A lamp head turns on this stud, which is fixed in the end of a painted steel tube, 16 mm outside and 13 mm inside. Heights are from the stud's seating face, level with which the stack begins: a nylon washer to 1.6 mm, the head's 2 mm steel fork to 3.6, a brass washer to 5.1, two disc springs to 6.7, a second brass washer to 8.2, then an M6 lock nut 7 mm high.

The fork turns. The brass washers must not; their 6.2 mm holes have a flat 2.1 mm from the centre. The springs press with 600 N. A 4 × 20 mm spring pin must stand out sideways to 16 mm from the axis, centred 3.2 mm below the seating face, to stop the fork. We build 4,000 lamps a year.

The stud is turned from S235 bar, which brazes well to a steel tube. A 12.8 mm spigot, 12 mm long, goes into the bore with 0.1 mm all round for the braze, and a chamfer leads it in.

Between spigot and seating face is a solid collar, 7 mm high and as wide as the tube. The stop pin needs solid metal, and the thin tube wall would not hold it. Its hole is blind, 12.5 mm deep. The 20 mm pin is pressed in 12 mm, 0.5 mm short of the floor, and so stands 8 mm clear of the collar.

Above the face the stud is 6 mm and 15.5 mm long, which just covers the 15.2 mm stack. The M6 thread takes the top 9 mm. A flat 2 mm from the axis keys both brass washers, so the turning fork can't work the nut loose. The flat runs down to 2.5 mm, inside the fork's thickness: the lower washer can then always come down on the fork, while the root of the stud stays round.

CAD program (CadQuery, mm):

```python
"""Pan stud."""

import cadquery as cq

BOLT_D = 6
STEM_D = 16
STUD_D, STUD_DEPTH, STUD_COLLAR, STUD_CHAMFER = 12.8, 12, 7, 0.6
STUD_L = 15.5
STUD_FLAT, FLAT_L = 2, 13  # keys the washers, so that no turning reaches springs or nut; it ends inside the fork's hole
STOP_D = 4
STOP_DROP = 3.2
STOP_HOLE_L = 12.5

stud = (
    cq.Workplane("XY")
    .circle(STUD_D / 2)
    .extrude(-(STUD_COLLAR + STUD_DEPTH))
    .union(cq.Workplane("XY").circle(STEM_D / 2).extrude(-STUD_COLLAR))
    .union(cq.Workplane("XY").circle(BOLT_D / 2).extrude(STUD_L))
    .faces("<Z or >Z")
    .edges()
    .chamfer(STUD_CHAMFER)
)

flat = cq.Workplane("XY", origin=(STUD_FLAT, 0, STUD_L - FLAT_L)).box(
    BOLT_D, BOLT_D, FLAT_L, centered=(False, True, False)
)
stop_hole = (
    cq.Workplane("XZ", origin=(0, STEM_D / 2 - STOP_HOLE_L, -STOP_DROP))
    .circle(STOP_D / 2)
    .extrude(-STEM_D)
)

result = stud.cut(flat).cut(stop_hole)
```
